Inside the domed cap of a bicycle battery, a 19 x 19 mm circuit board has to be held against a silicone key, whose sealing bead must be squeezed by 0.5 mm. Datum: the cap's joint with the tube, on the axis; x negative into the dome, z up. The centre of the board's back is at x −45.7, z 21.7, and the back slopes up toward the joint at 37°. Wires leave it within 6.2 mm of its centre line. Beneath is the dome's floor, at z 1.7 near x −36 and 1.9 near x −54. Two bosses end at x −36.5, at y ±15, z 17, with pilot holes for 2.2 mm screws. Everything goes in from the joint side. A thumb may push the key with 50 N. Make 30,000 a year.

The screws can only be driven along x, while the board needs a push square to a 37° slope. Wedges turn the one into the other: each millimetre that the clamp slides in lifts the board 0.6 mm against the key, so the last 0.8 mm squeezes the bead.

It is one moulding in PC-ABS V0, with a straight pull: a 38 x 15 mm plate, 2 mm thick, with two ribs 1.6 mm thick reaching 17 mm into the dome. The ribs stand at y ±8.5, under the board's edges and clear of the wires.

Their lower edges rest on the dome's floor and follow its slight slope. A thumb's 50 N acts square to the board, so, friction aside, 40 N of it goes down through the ribs into the floor, at about 0.6 MPa, and 30 N pushes the clamp back toward the joint. The two small screws hold that, at 15 N each, on top of the bead's own push.

CAD program (CadQuery, mm):

```python
"""Gauge clamp. Two wedges slide on the dome's floor, back the board's edges and squeeze the key's bead."""

from math import cos, radians, sin, tan
import cadquery as cq

DRAFT = 0.6
SLOPE = tan(radians(DRAFT))
BOARD_HOLE = 2.5
FLOOR_T = 2.5
STEP_X = -15.5
STEP_Z = -1
GAUGE_X = -50.8
GAUGE_Z = 28.5
GAUGE_TILT = 37
GAUGE = cq.Plane(
    origin=(GAUGE_X, 0, GAUGE_Z),
    xDir=(0, -1, 0),
    normal=(-sin(radians(GAUGE_TILT)), 0, cos(radians(GAUGE_TILT))),
)
GAUGE_BOARD = 19
GAUGE_SEAT = 4.4
GAUGE_RIM = 2.5
CLAMP_X, CLAMP_Z, CLAMP_T, GAUGE_SCREWS = -36.5, 20, 2, [(15, 17), (-15, 17)]
WEDGE_L, WEDGE_H = 17, 24.6
BOARD_T = 1.6


def across(x, y=0, z=0):
    return cq.Workplane("YZ", origin=(x, y, z))


def drafted(width, height, y, z, start, end):
    """A section that stands at start and widens by the draft toward end."""
    growth = 2 * (end - start) * SLOPE
    return (
        across(start, y, z)
        .rect(width, height)
        .workplane(offset=end - start)
        .rect(width + growth, height + growth)
        .loft(combine=True)
    )


tip = CLAMP_X - WEDGE_L
floor = STEP_Z + FLOOR_T + (STEP_X - tip) * SLOPE

wedges = cq.Workplane("XY")
for side in (1, -1):
    wedges = wedges.add(
        drafted(1.6, WEDGE_H, side * (GAUGE_BOARD / 2 - 1), floor + WEDGE_H / 2, tip, CLAMP_X + CLAMP_T)
    )

above_board = (
    cq.Workplane(GAUGE)
    .workplane(offset=-GAUGE_SEAT - GAUGE_RIM - BOARD_T)
    .rect(100, 100)
    .extrude(50)
)

plate = (
    across(CLAMP_X, 0, CLAMP_Z)
    .rect(38, 15)
    .extrude(CLAMP_T)
    .edges("|X")
    .fillet(4)
    .cut(across(CLAMP_X).pushPoints(GAUGE_SCREWS).circle(BOARD_HOLE / 2).extrude(CLAMP_T))
)

result = wedges.combine().cut(above_board).union(plate)
```
